The nose of our breaker needs a cap that closes its upper front, frames the state window and keeps the label cover's pivots in. It goes on last and never comes off.

Take the middle of the nose's front edge as datum: X right, Y up, Z forward. The two case halves end at Z 0, are 17.8 wide together and reach up to Y 22.5. They are open inside from Y 7.4 to 21. Their side walls are 1.2 thick, with a slot through each from Y 14.35 to 18.65 and Z -9.3 to -7.15. Outside, each has a recess 0.65 deep above Y 19.4, running back 2.6.

The label cover's arms fill the outer 1.05 of each side up to Y 13.0. Their pips, 1.5 in diameter, lie at Y 11.5, Z -0.3, and small conical nubs 0.3 high at Y 9.4. Coloured vanes pass behind Z 0, the green one by 0.6 and the red one by 1.9; show 5 x 1.5 of them at X -1.2, Y 9.5. The front may reach Z 1.3. We need 2,000,000 a year.

This is a snap-on plate, so I mould it in PA6, which bends without cracking and comes in a flame-retardant grade. The plate is 1.2 mm thick. It is full width above Y 13.2 and 15.5 mm wide below, between the label cover's arms.

Two legs, 4 mm wide and 1 mm thick, reach back to the slots. Their barbs stand 0.65 past the wall's inner face. Over 7.3 mm of leg that bends the plastic by about 1.5 x 1 x 0.65 / 7.3² = 1.8 %, which PA6 takes once without harm. The barbs need two slides in the mould, acceptable in a piece this small.

Two ears, 0.6 thick and 2.5 long, lie in the outer recesses and stop the case halves from spreading at the top. Hollows in the back edges close over the pips and trap them, and shallow cones receive the nubs. The window has a 0.45 bevel, so the colour can be seen from an angle.

CAD program (OpenSCAD, mm):

```openscad
// Front cap. Seen from the front: X to the right, Y up, Z forward from its back.

$fn = 96;

WIDTH = 17.8;
NOSE_H = 45;
FACE = 66;
FLOOR = 1.2;
PLAY = 0.1;
FIT = 0.05;  // the hollow cones lie this much deeper than the nubs
HALF = WIDTH / 2;
NOSE = NOSE_H / 2;
ROOM = HALF - FLOOR;
FRONT = FACE - FLOOR;
CAP_EDGE = 7.4;
NOTCH_TOP = 13.2;
NOTCH = 1.15;
WINDOW = [5, 1.5];
WINDOW_AT = [-1.2, 9.5];
WINDOW_BEVEL = 0.45;
LID_PIVOT = [64.5, 11.5];
PIP_D = 1.5;
NUB_AT = 2.1;
NUB = [0.25, 0.7, 0.3];  // cones that snap behind the cap when the label cover is shut, and rest on its face when it is up
SNAP_X = 57.5;
SNAP_Y = [14.5, 18.5];
SNAP_T = 1;
BARB = 0.65;
BARB_L = 1.8;
EAR_Y = 19.5;
EAR_T = 0.6;
EAR_L = 2.5;
TOP_R = 0.5;
eps = 0.01;

inner = HALF - NOTCH;
leg = ROOM - PLAY;
hook = SNAP_X - FRONT;

// A rectangle by its edges.
module rect(x0, x1, y0, y1) {
    translate([x0, y0]) square([x1 - x0, y1 - y0]);
}

module both_sides() {
    children();
    mirror([1, 0, 0]) children();
}

module plate() {
    linear_extrude(FLOOR) {
        rect(-HALF, HALF, NOTCH_TOP, NOSE);
        rect(-inner, inner, CAP_EDGE, NOTCH_TOP + eps);
    }
}

// Rounds the front edge at the top.
module top_round() {
    translate([0, NOSE - TOP_R, FLOOR - TOP_R])
        rotate([90, 0, 90])
            linear_extrude(WIDTH + 2, center = true)
                difference() {
                    square(TOP_R + eps);
                    circle(TOP_R);
                }
}

module window() {
    bevel = WINDOW_BEVEL + eps;
    translate([WINDOW_AT[0], WINDOW_AT[1], 0]) {
        translate([0, 0, -eps])
            linear_extrude(FLOOR + 2 * eps)
                square(WINDOW, center = true);
        translate([0, 0, FLOOR - WINDOW_BEVEL])
            linear_extrude(bevel, scale = [1 + 2 * bevel / WINDOW[0], 1 + 2 * bevel / WINDOW[1]])
                square(WINDOW, center = true);
    }
}

// Room for a pip and a nub of the label cover.
module pivot_room() {
    translate([inner + PLAY, LID_PIVOT[1], LID_PIVOT[0] - FRONT])
        rotate([90, 0, 90]) {
            translate([0, 0, -NOTCH - PLAY])
                cylinder(r = PIP_D / 2 + PLAY, h = NOTCH + PLAY);
            translate([-NUB_AT, 0, -FIT - NUB[2]])
                cylinder(r1 = NUB[0], r2 = NUB[1], h = NUB[2]);
        }
}

module snap_leg() {
    translate([0, SNAP_Y[1], 0])
        rotate([90, 0, 0])
            linear_extrude(SNAP_Y[1] - SNAP_Y[0])
                polygon([
                    [leg - SNAP_T, eps],
                    [leg - SNAP_T, 0],
                    [leg - SNAP_T + 0.1, hook - BARB_L],
                    [leg, hook - BARB_L],
                    [ROOM + BARB, hook - 0.3],
                    [ROOM + BARB, hook],
                    [leg, hook],
                    [leg, eps]
                ]);
}

module ear() {
    translate([0, 0, -EAR_L])
        linear_extrude(EAR_L + eps)
            rect(HALF - EAR_T, HALF, EAR_Y, NOSE);
}

difference() {
    plate();
    top_round();
    window();
    both_sides() pivot_room();  // over the label cover's pips and nubs
}
both_sides() {
    snap_leg();  // snap legs
    ear();  // ears that hold the shells together
}
```
